- Hinge pin of a drone's tail control surface. Drawing it out frees the surface for repair.
- Datum: the hinge line, from the surface's lower end, in mm.
- It goes in from the upper end, through a plywood rib whose outer face is at 513.5, and ends in a blind hole from -0.5 down to -4.5. Both holes are 2.05.
- In between it carries two plastic bushes of 2.03 bore, set in the ends of a 509 long tube. The tube's own bore is 4.1; the far bush can't be seen. The bushes' inner ends have a 0.5 lead-in.
- A cap with a pocket 4.8 across and 1.8 deep closes over the rib.
- The surface swings ±25°. The servo loads the lower end with up to 60 N.
- Outdoors, in rain.
- 240 a year.

The pin has to slide out after years in the rain, so I use straight stainless 304 wire, 2 mm thick. 60 N in shear on 3.1 mm² is only 19 MPa. The wire is cut, headed and pointed, with no turning.

Under the head it is 517.5 mm long. It reaches 3.5 mm into the blind hole and stops 0.5 mm short of the bottom, so the head always seats on the rib. The head is 4 mm across and 1.5 high: it fits the pocket, gives pliers a grip, and is trapped once the cap is on.

Fitting it blind is the difficulty. The wire lies on the floor of the 4.1 mm tube, 1.05 mm below the bush's centre. A square end would strike the bush's face. A 0.7 mm chamfer leaves a point 0.6 mm across, whose lowest edge is 1.35 mm down. The lead-in reaches 1.5, so the pin climbs in by itself.

CAD program (CadQuery, mm):

```python
"""Ruddervator pin. Goes in from the panel's upper end; the cap shuts it in. Origin under its head, at 513.5 on the hinge line; +Z points up that line, toward the cap"""

import cadquery as cq

PLY = 3
SURFACE_LENGTH = 510
END_PLAY = 0.5
HINGE_PIN_D = 2
PIN_HEAD = (4, 1.5)
PIN_CHAMFER = 0.7
RUDDERVATOR_PIN = (SURFACE_LENGTH + END_PLAY + PLY, -END_PLAY - PLY - 0.5)
ends = RUDDERVATOR_PIN

pin = (
    cq.Workplane("XY")
    .circle(HINGE_PIN_D / 2)
    .extrude(-abs(ends[1] - ends[0]))
    .faces("<Z")
    .edges()
    .chamfer(PIN_CHAMFER)
)
head = cq.Workplane("XY").circle(PIN_HEAD[0] / 2).extrude(PIN_HEAD[1])

result = pin.union(head)
```
